A helicopter's main blade is hot-pressed in solid resin (about 1.35 kg/L) round a steel spar. A light core is to replace resin that carries little. The rotor turns at 87 rad/s.

x runs out from the rotor's axis, y back from the blade's pitch axis; the core is symmetrical about the blade's middle plane.

| x | Blade edges y | Thickness |
|---|---|---|
| 400 | −40, 118 | 18 |
| 720 | −39, 110 | 16 |
| 860 | −37, 88 | 13.5 |
| 1,500 | −37, 88 | 12.5 |

- The section is thickest about a third of the way back and thins to 1.4 mm at the rear edge.
- Spar: 5 mm thick; its rear edge runs straight through (260, 24), (400, −10) and (1,500, −17). The core lies against it.
- Leave about 1.5 mm of skin over the core.
- Inboard of x = 260 the root is clamped and must stay solid.

400 a year.

Weight far out on a blade costs twice: once to lift, and again as pull on the root. The core fills about 0.83 litre. With foam of about 0.1 kg/L in place of resin, it saves 0.83 × (1.35 − 0.1) = 1.04 kg. At a mean radius of 0.83 m that is 1.04 × 0.83 × 87² = 6.5 kN less for the spar to hold.

It is rigid foam, expanded in a closed mould, which gives each piece its final shape without cutting. It has to be rigid so that the press does not squeeze it flat, and to stay so while the resin cures, at about 150 °C. Polystyrene foam, which softens near 100 °C, will not do; the foam's strength at that heat must exceed the press's pressure. Polymethacrylimide (PMI) foam, which can also be expanded in a mould, stands the heat, but at 0.1 kg/L it bears only 1 to 2 MPa there. Phenolic moulding compound, which is pressed at 10 MPa or more, would crush it. So the blade must be laid up from phenolic prepreg, cloth already soaked with resin, of a grade that cures under 0.5 MPa or less.

The front face follows the spar's rear edge, for a straight glue line. The core ends at 76% of the chord, because behind that the blade is too thin for foam between two skins. Each section needs only three heights, joined by flats: at x = 400 it is about 14 mm thick in front and 6 mm at the back. Toward the root it tapers to a strip 6 mm wide and stops at x = 260, so that the clamped part is solid.

The model, in FreeCAD:

```python
"""Blade core."""

import FreeCAD as App
import Part
from FreeCAD import Vector


def mirrored(half, about=0):
    """An outline from one half of it; about is the coordinate that changes its sign."""
    return [*half, *(tuple(-v if k == about else v for k, v in enumerate(p)) for p in half[::-1] if p[about])]


def polygon(points):
    """A closed wire through the points."""
    return Part.makePolygon([Vector(*p) for p in [*points, points[0]]])


ROOT_T = 24
ROTOR_R = 1557.5
SPAR_BACK = [(260, 24), (400, -10), (1500, -17)]
BLADE_SKIN = 1.5
BLADE_STATIONS = [(192, -30, 30, ROOT_T, 1), (252, -30, 30, ROOT_T, 1), (400, -40, 118, 18, 0), (720, -39, 110, 16, 0), (860, -37, 88, 13.5, 0), (1500, -37, 88, 12.5, 0), (1540, -28, 88, 10, 0), (ROTOR_R, 0, 86, 7, 0)]


def make_blade_core():
    (root, edge), (x0, y0), (x1, y1) = SPAR_BACK
    sections = {root: [(edge, 4), (edge + 3, 4.2), (edge + 6, 3)]}
    for x, lead, trail, thick, _ in BLADE_STATIONS[2:6]:
        ys = y0 + (y1 - y0) * (x - x0) / (x1 - x0), lead + 0.42 * (trail - lead), lead + 0.76 * (trail - lead)
        sections[x] = [(y, share * thick / 2 - BLADE_SKIN) for y, share in zip(ys, (0.92, 0.95, 0.52))]
    loft = Part.makeLoft([polygon([(x, y, z) for y, z in mirrored(half, 1)]) for x, half in sections.items()], True, True)

    # the face against the spar is one flat face from x0 to x1
    def on_spar(v):
        return v.X > x0 - 0.001 and abs(v.Y - y0 - (y1 - y0) * (v.X - x0) / (x1 - x0)) < 0.001

    faces = [f for f in loft.Faces if not all(on_spar(v) for v in f.Vertexes)]
    back = [(x, *half[0]) for x, half in sections.items() if x >= x0]
    faces.append(Part.Face(polygon(mirrored(back, 2))))
    return Part.makeSolid(Part.makeShell(faces))


result = make_blade_core()
Part.show(result)
```
